Please design the plate that backs a 0.2 mm filter membrane in a spin concentrator. Liquid presses on it with 2.5 MPa over 7 × 17.2 mm.

Datum: z = 0 at the clamp sleeve's foot, y to the back, in mm.
- Polycarbonate body, in front: a rebate 8.8 × 19.0, corner radius 0.7, depth 0.7, holds the membrane. It runs out at both ends through an opening 7 wide and 0.7 deep. Its floor is centred at y 1.35, z 12.9; its top leans back 3°. The plate joins the flat rims on both sides. A shoulder lies above, at z 23.5.
- Sleeve, behind: round bore, 12.56 across at z 23.9, 3° a side, free from z 1.4, to fit 0.04 tight. A key 1.1 wide stands at the back centre from y 4.5, up to z 6.

Where the sleeve is slack, the plate must hold alone. Filtrate leaves at the foot and air enters at the top. Quantity: 500,000 a year.

A slack sleeve sets the thickness, because the plate then spans 9.3 between its side joints. It is 2.0 thick behind its face and 2.4 at a drain in the panel. Bending there is 25 N·mm per mm over 2.4²/6, about 26 MPa, which polycarbonate can bear.

It is injection moulded in the body's own plastic so that the two weld. Two ridges, 0.5 wide and 0.3 high, melt into the rims and fill a 0.1 gap. The 8.6 × 18.8 panel enters the rebate and comes to bear on the membrane.

Seven drains, 0.35 wide, are narrow enough for the membrane to bridge. They run the panel's full height, open at both ends. The top stops 0.3 short of the shoulder to let air in.

Three flutes core out the back and leave four ribs against the sleeve. The middle flute, 1.2 wide, takes the key.

The part in CadQuery (millimetres):

```python
"""Support plate."""

from math import radians, tan
import cadquery as cq

draft_angle = 0.5
side_draft = tan(radians(draft_angle))
flange_z = 23.9
window_w = 7
window_h = 17.2
window_z = 4.3
window_mid = window_z + window_h / 2
taper = tan(radians(3))
cone_d, cone_z, foot_r = 12.6, 1.4, 1.0
seat_y, shoulder_z = 0.9, 23.5  # the membrane's seat leans with the cone; its place at the window's lower edge
rib_w, rib_r = 1.1, 0.3
seal_w, membrane_t, membrane_r = 0.8, 0.2, 0.6
membrane_w, membrane_h = window_w + 2 * seal_w, window_h + 2 * seal_w
rebate_deep, rebate_play = 0.7, 0.1
plate_t, bleed_gap, plate_ribs, rib_pitch = 2.0, 0.3, 4, 2.4  # it spans from weld to weld where the wedge is slack
drains, drain_pitch, drain_w, drain_deep = 7, 1.0, 0.35, 0.2  # narrow enough for the membrane to span
ridge_w, ridge_h, weld_gap = 0.5, 0.3, 0.1  # energy directors, and the gap that their melt fills
ridge_over = 0.8  # the welds run on past both ends of the membrane


def cone_r(z):
    return cone_d / 2 - (flange_z - z) * taper


def flat_y(z):
    """The membrane's seat."""
    return seat_y + (z - window_z) * taper


seat = cq.Plane((0, flat_y(window_mid), window_mid), (1, 0, 0), (0, 1, -taper))  # its normal points to the plate
plate_face = cq.Workplane(seat).workplane(offset=rebate_deep + weld_gap).plane


def flutes(plane, width, places):
    """Drafted slots with round corners, which open along the plane's y and run along its normal."""
    height = cone_d / 2
    low, high = width / 2 - height * side_draft, width / 2
    section = (
        cq.Sketch()
        .push(places)
        .polygon([(-low, 0), (low, 0), (high, height), (-high, height), (-low, 0)])
        .reset()
        .vertices("<Y")
        .fillet(rib_r)
        .reset()
    )
    return cq.Workplane(plane).placeSketch(section).extrude(flange_z, both=True)


top, ease = shoulder_z - bleed_gap, cone_d * side_draft
across = cq.Plane(plate_face.origin, (1, 0, 0), (0, taper, 1))

plate = (
    cq.Workplane("XZ")
    .polyline([(0, cone_z), (cone_r(cone_z), cone_z), (cone_r(top), top), (0, top)])
    .close()
    .revolve(360, (0, 0), (0, 1))
    .faces("<Z")
    .edges()
    .fillet(foot_r)
)
ends = (  # draft on both ends
    cq.Workplane("YZ")
    .polyline([(0, cone_z), (cone_d, cone_z + ease), (cone_d, top - ease), (0, top)])
    .close()
    .extrude(cone_d, both=True)
)
plate = plate.intersect(ends)
plate = plate.intersect(cq.Workplane(plate_face).rect(2 * flange_z, 2 * flange_z).extrude(cone_d))
plate = plate.cut(
    flutes(across, rib_pitch - rib_w, [((i - plate_ribs / 2) * rib_pitch, plate_t) for i in range(1, plate_ribs)])
)

# the panel that backs the membrane
back = cq.Workplane(seat).workplane(offset=membrane_t).plane
panel = cq.Face.makeFromWires(cq.Workplane(back).rect(membrane_w, membrane_h).val())
panel = panel.fillet2D(membrane_r, panel.Vertices())
plate = plate.union(
    cq.Workplane(obj=cq.Solid.extrudeLinear(panel, cq.Vector(0, rebate_deep + weld_gap, 0)))
)

# filtrate leaves their foot, air enters their top
plate = plate.cut(
    cq.Workplane(back)
    .rarray(drain_pitch, 1, drains, 1)
    .rect(drain_w, 2 * membrane_h)
    .extrude(drain_deep)
)

# the ridges, as moulded
ridge = (
    cq.Workplane(across)
    .polyline([(-ridge_w / 2, 0), (0, -ridge_h), (ridge_w / 2, 0)])
    .close()
    .extrude(membrane_h / 2 + ridge_over, both=True)
)
ridge_x = (membrane_w + 2 * rebate_play + ridge_w) / 2
plate = plate.union(ridge.translate((-ridge_x, 0, 0))).union(ridge.translate((ridge_x, 0, 0)))

result = plate
```
